Two circuit boards lie one behind the other in a ball-shaped car gadget. A part between them supports the rear board, and the whole inner unit is pulled into its shell by it. Datum: ball centre, Z forward, Y up.

- Front board: rear face at z -1. Two 1.7 x 6 screws at x ±15, y -2 go through this part and the 1 mm board, and need at least 3.5 mm beyond it. Low components cover the middle of the board.
- Rear board: 19 x 28 mm, front face at z -14, screw holes at x 0, y -8.6 and 4.6. Its long edges have notches of 2.4 mm radius round x ±10.5, y -2. Solder ends stand 2.5 mm forward of it at x ±3.25, y -4.25 and 0.25. A plug pushes it forward with 20 N.
- Back wall of the shell: inner face at z -21. Screws of 1.7 x 6 come through its 1.5 mm at x ±10.5, y -2, past the rear board, and pull 100 N each in a fall.
- All screws are driven from behind.
- 60 °C air plus sun. 20,000 a year.

The strongest load is the pull of the closing screws, 100 N each, only 4.5 mm from the screws in the front board. That makes 450 N mm a side, so I build a short bridge rather than a frame round the edge.

Its deck is 1.3 mm thick at z -7, 6 mm behind the front board, and clears the low components. Ribs 1.2 mm thick and 5.7 mm high join the bosses behind it.

Two hollow legs stand on the front board. Their screws go down inside to a 1.2 mm floor, leaving 3.8 mm of screw beyond the board. The tall bosses run into these legs and reach the back wall at z -21. They are cored from the front to avoid sink. Two shorter bosses carry the rear board.

Everything lies along Z, so the PC-ABS part is moulded without slides.

The part in build123d (millimetres):

```python
"""Socket holder. A ribbed bridge over the main board, which is the front one. It carries the socket board, which is the rear one, and the closing screws draw the inner unit in by it."""

from math import atan2, degrees, dist, radians, sqrt, tan
from build123d import *

BALL_D = 54
RIM_D = 44.6  # the shell's edge of the seam
OPENING_D = 32.8
BACK_Z, BACK_T = -22.5, 1.5  # floors of the plug's pocket and of the screws' wells
ROW_Y = -2  # the button, the closing screws and the main board's posts stand in one row
CLOSING_X, WELL_D = 10.5, 3.6
DRAFT = 1
ROOT_R = 0.35
TAPE_T = 0.5
WINDOW_T = 0.8  # cover glass, which the display's maker bonds on
DISPLAY_T = 1.6
CUSHION_T = 2
CUSHION_SQUEEZE = 0.7
FLOOR_T = 1.5
SCREW_D = 1.7
PILOT_D, PILOT_DEPTH, CLEAR_D, BOSS_D = 1.35, 5.6, 2.1, 3.8
CELL_T = 6
CELL_SWELL = 1.2
BOARD_T = 1
POST_X = 15
DECK_Z, DECK_T, BEAM_T = -7, 1.3, 1.2  # the socket holder's deck and its ribs
LEG_D, LEG_FLOOR = 5.8, 1.2
CLOSING_BOSS_D, CORING_D = 4.4, 2.2
HOLDER_BOSS_Y = 6.6  # to each side of the row
USB_H = 7.5


def other_leg(hypotenuse, leg):
    return sqrt(hypotenuse**2 - leg**2)


def lean(height, angle=DRAFT):
    return height * tan(radians(angle))


BALL_R = BALL_D / 2
RIM_R = RIM_D / 2
OPENING_R = OPENING_D / 2
RIM_Z = other_leg(BALL_R, RIM_R)
ROLL_R = (RIM_R - OPENING_R) / (1 + RIM_R / BALL_R)  # tangent to the ball at the seam and to the opening
ROLL_Z = RIM_Z * (1 - ROLL_R / BALL_R)
TAPE_Z = ROLL_Z - TAPE_T
WINDOW_Z = TAPE_Z - WINDOW_T
DISPLAY_Z = WINDOW_Z - DISPLAY_T
CUSHION_Z = DISPLAY_Z - CUSHION_T + CUSHION_SQUEEZE
FLOOR_Z = CUSHION_Z - FLOOR_T
CELL_Z = FLOOR_Z - TAPE_T - CELL_T
POST_Z = CELL_Z - CELL_SWELL
BOARD_Z = POST_Z - BOARD_T
SOCKET_BOARD_Z = BACK_Z + USB_H
REST_Z = SOCKET_BOARD_Z + BOARD_T
CLOSING_Z = BACK_Z + BACK_T
POSTS = [(-POST_X, ROW_Y), (POST_X, ROW_Y)]
CLOSING_SCREWS = [(-CLOSING_X, ROW_Y), (CLOSING_X, ROW_Y)]
HOLDER_BOSSES = [(0, ROW_Y - HOLDER_BOSS_Y), (0, ROW_Y + HOLDER_BOSS_Y)]
STANDING = (Align.CENTER, Align.CENTER, Align.MIN)
HANGING = (Align.CENTER, Align.CENTER, Align.MAX)


def pilot_hole(depth=PILOT_DEPTH):
    """A screw's pilot with its lead-in, going down from the origin."""
    with BuildPart() as hole:
        Cylinder(PILOT_D / 2, depth, align=HANGING)
        Cone(PILOT_D / 2, SCREW_D / 2, 0.3, align=HANGING)
    return hole.part


rear_z = DECK_Z - DECK_T
leg_r, boss_r = LEG_D / 2 + lean(BOARD_Z - DECK_Z), CLOSING_BOSS_D / 2
ribs = [CLOSING_SCREWS, *[(a, b) for a in CLOSING_SCREWS for b in HOLDER_BOSSES]]
with BuildPart() as holder:
    with BuildSketch(Plane.XY.offset(DECK_Z)) as deck:
        with Locations(*POSTS, *HOLDER_BOSSES):
            Circle(leg_r + 2 * ROOT_R)
        make_hull(deck.edges())
    extrude(amount=-DECK_T, taper=DRAFT)
    for a, b in ribs:
        with BuildSketch(Plane.XY.offset(REST_Z)):
            with Locations(Location(((a[0] + b[0]) / 2, (a[1] + b[1]) / 2), degrees(atan2(b[1] - a[1], b[0] - a[0])))):
                Rectangle(dist(a, b), BEAM_T)
        extrude(amount=rear_z - REST_Z, taper=-DRAFT / 2)
    with Locations(*[(x, y, DECK_Z) for x, y in POSTS]):  # legs
        Cone(leg_r, LEG_D / 2, BOARD_Z - DECK_Z, align=STANDING)
        Cone(leg_r - lean(DECK_Z - REST_Z, DRAFT / 2), leg_r, DECK_Z - REST_Z, align=HANGING)
    with Locations(*[(x, y, CLOSING_Z) for x, y in CLOSING_SCREWS]):
        Cone(boss_r, boss_r + lean(rear_z - CLOSING_Z, DRAFT / 2), rear_z - CLOSING_Z, align=STANDING)
    with Locations(*[(x, y, REST_Z) for x, y in HOLDER_BOSSES]):
        Cone(BOSS_D / 2, BOSS_D / 2 + lean(rear_z - REST_Z), rear_z - REST_Z, align=STANDING)
    with Locations(*[Location((x, y, z), (180, 0, 0)) for places, z in ((CLOSING_SCREWS, CLOSING_Z), (HOLDER_BOSSES, REST_Z)) for x, y in places]):
        add(pilot_hole(), mode=Mode.SUBTRACT)
    with Locations(*[(x, y, DECK_Z) for x, y in CLOSING_SCREWS]):  # the tall bosses are cored from the front
        Cone(CORING_D / 2 - lean(DECK_Z - REST_Z), CORING_D / 2, DECK_Z - REST_Z, align=HANGING, mode=Mode.SUBTRACT)
    with Locations(*[(x, y, BOARD_Z - LEG_FLOOR) for x, y in POSTS]):  # the main board's screws go down the legs
        deep = BOARD_Z - LEG_FLOOR - REST_Z
        Cone(WELL_D / 2 + lean(deep, DRAFT / 2), WELL_D / 2, deep, align=HANGING, mode=Mode.SUBTRACT)
        Cylinder(CLEAR_D / 2, LEG_FLOOR, align=STANDING, mode=Mode.SUBTRACT)

result = holder.part
```
